- Needed: 2,400 pieces a year, to hold the six arms of a drone between its two hub plates.
- The plates are 24 mm apart. Datum: the point midway between them on the arm's axis.
- The arm is an aluminium tube, 16 mm outside with a 0.6 mm wall. It rises outward at 8° and has a 4 mm hole through top and bottom at the datum.
- Four M3 screws run down into the lower plate at ±14 mm along the arm and ±11.5 mm across. Two, diagonally opposite, have their 5.7 mm heads on the clamp itself, in 6.2 mm holes in the upper plate; the other two have theirs on that plate.
- Each plate has two 3.3 mm locating holes at ±14 mm on the arm's centre line.
- The plates offer a land of 44 mm along the arm and 42 mm across.
- Load: 20 N upward on the arm, 295 mm out, with rotor vibration. The tube must neither turn nor slide.
- Outdoors, 0 to 40 °C.

The arm brings 20 N × 295 mm = 5.9 N m. Screw pairs 28 mm apart turn that into about 105 N a screw, which glass-filled nylon carries.

I split the clamp along the sloping tube axis. The slope is symmetrical about the datum, so the same piece turned end over end is the upper half, and one mould makes all 2,400.

The bore is 0.05 mm smaller than the tube, and the halves stay 0.5 mm apart, so the screws squeeze the tube before the faces meet. A peg in the tube's cross hole stops it turning or sliding. Two 3.15 mm pegs under the foot locate the piece in its plate.

At its widest the piece is 40 × 32 mm in plan. Walls are 1.5 mm, with a boss round each screw and a cross rib between bosses. Under the tube's low end the floor thins to about 1.2 mm, where the plate backs it.

The model, in FreeCAD:

```python
"""Arm clamp. A wedge-shaped saddle, pegged into its plate; turned end over end it is also the upper half.

Drawn as the lower half: its foot stands on z = 0 and X runs outward along the arm, so the brief's datum is at z = 12."""

import math
import FreeCAD as App
import Part
from FreeCAD import Vector


def tan(degrees):
    return math.tan(math.radians(degrees))


def corners(x, y):
    return [(x, y), (-x, y), (-x, -y), (x, -y)]


DRAFT, LEAD_IN = 1, 0.3
PINCH = 0.05
PEG_HOLE, PEG_HIGH = 4, 1.2  # a peg in a cross hole clocks each clamped tube
HUB_GAP = 24
CLAMP_L = 40
CLAMP_W = 32
CLAMP_WALL = 1.5
CLAMP_GAP = 0.5
CLAMP_HOLES = corners(14, 11.5)
FOOT_PEGS, FOOT_PEG_D, FOOT_PEG_HIGH = [(side * CLAMP_HOLES[0][0], 0) for side in (1, -1)], 3.15, 1
TILT = 8
ARM_D = 16


def rounded(x, y, radius, z):
    """The outline of a rectangle with half sides x and y and rounded corners, at height z."""
    up = Vector(0, 0, 1)
    cx, cy = x - radius, y - radius
    return Part.Wire([
        Part.makeLine(Vector(x, -cy, z), Vector(x, cy, z)),
        Part.makeCircle(radius, Vector(cx, cy, z), up, 0, 90),
        Part.makeLine(Vector(cx, y, z), Vector(-cx, y, z)),
        Part.makeCircle(radius, Vector(-cx, cy, z), up, 90, 180),
        Part.makeLine(Vector(-x, cy, z), Vector(-x, -cy, z)),
        Part.makeCircle(radius, Vector(-cx, -cy, z), up, 180, 270),
        Part.makeLine(Vector(-cx, -y, z), Vector(cx, -y, z)),
        Part.makeCircle(radius, Vector(cx, -cy, z), up, 270, 360),
    ])


def drafted(x, y, radius, start, end, draft=DRAFT):
    """The rounded rectangle at height start, narrowing toward height end."""
    inset = abs(end - start) * tan(draft)
    wide = rounded(x, y, radius, start)
    narrow = rounded(x - inset, y - inset, radius - inset, end)
    return Part.makeLoft([narrow, wide], True, True)


def boss(diameter, start, end, draft=DRAFT):
    height = abs(end - start)
    return Part.makeCone(diameter / 2, diameter / 2 - height * tan(draft), height,
                         Vector(0, 0, start), Vector(0, 0, end - start))


def peg(root):
    """Stands on z = 0, the tube's surface, and is rooted that far under it."""
    radius = PEG_HOLE / 2 - 0.05
    return Part.makeCone(radius + root * tan(12), radius - PEG_HIGH * tan(12), root + PEG_HIGH, Vector(0, 0, -root))


def along_arm(radius):
    return Part.makeCylinder(radius, 2 * CLAMP_L, Vector(-CLAMP_L, 0, 0), Vector(1, 0, 0))


def at(shape, points):
    return [shape.translated(Vector(x, y, 0)) for x, y in points]


CLAMP_AXIS = App.Placement(Vector(0, 0, HUB_GAP / 2), App.Rotation(Vector(0, 1, 0), -TILT))

saddle = along_arm(ARM_D / 2 + CLAMP_WALL).transformed(CLAMP_AXIS.toMatrix())
thick = CLAMP_GAP + 2 * CLAMP_WALL
flange = Part.makeBox(2 * CLAMP_L, 2 * CLAMP_W, thick, Vector(-CLAMP_L, -CLAMP_W, -thick / 2))
flange = flange.transformed(CLAMP_AXIS.toMatrix())
rib_x, rib_half = CLAMP_HOLES[0]
ribs = at(drafted(1.1, rib_half, 0.5, 16, 0), [(rib_x, 0), (-rib_x, 0)])
part = saddle.multiFuse([flange] + at(boss(6.6, 16, 0), CLAMP_HOLES) + ribs).removeSplitter()
part = part.common(drafted(CLAMP_L / 2, CLAMP_W / 2, 4, 16, 0))

foot_peg = Part.makeCone(FOOT_PEG_D / 2, FOOT_PEG_D / 2 + 8 * tan(DRAFT), 8)
foot_peg = foot_peg.fuse(Part.makeCone(FOOT_PEG_D / 2 - LEAD_IN, FOOT_PEG_D / 2, FOOT_PEG_HIGH, Vector(0, 0, -FOOT_PEG_HIGH)))
part = part.multiFuse(at(foot_peg, FOOT_PEGS)).removeSplitter()

lower = Part.makeBox(2 * CLAMP_L, 2 * CLAMP_W, CLAMP_L, Vector(-CLAMP_L, -CLAMP_W, -CLAMP_GAP / 2 - CLAMP_L))
part = part.common(lower.transformed(CLAMP_AXIS.toMatrix()))
part = part.cut(along_arm((ARM_D - PINCH) / 2).transformed(CLAMP_AXIS.toMatrix()))

peg_place = CLAMP_AXIS * App.Placement(Vector(0, 0, -ARM_D / 2), App.Rotation())
part = part.fuse(peg(0.5).transformed(peg_place.toMatrix())).removeSplitter()
for hole in at(boss(3.5, 0, HUB_GAP, 0.6), CLAMP_HOLES):
    part = part.cut(hole)

result = part.removeSplitter()
Part.show(result)
```
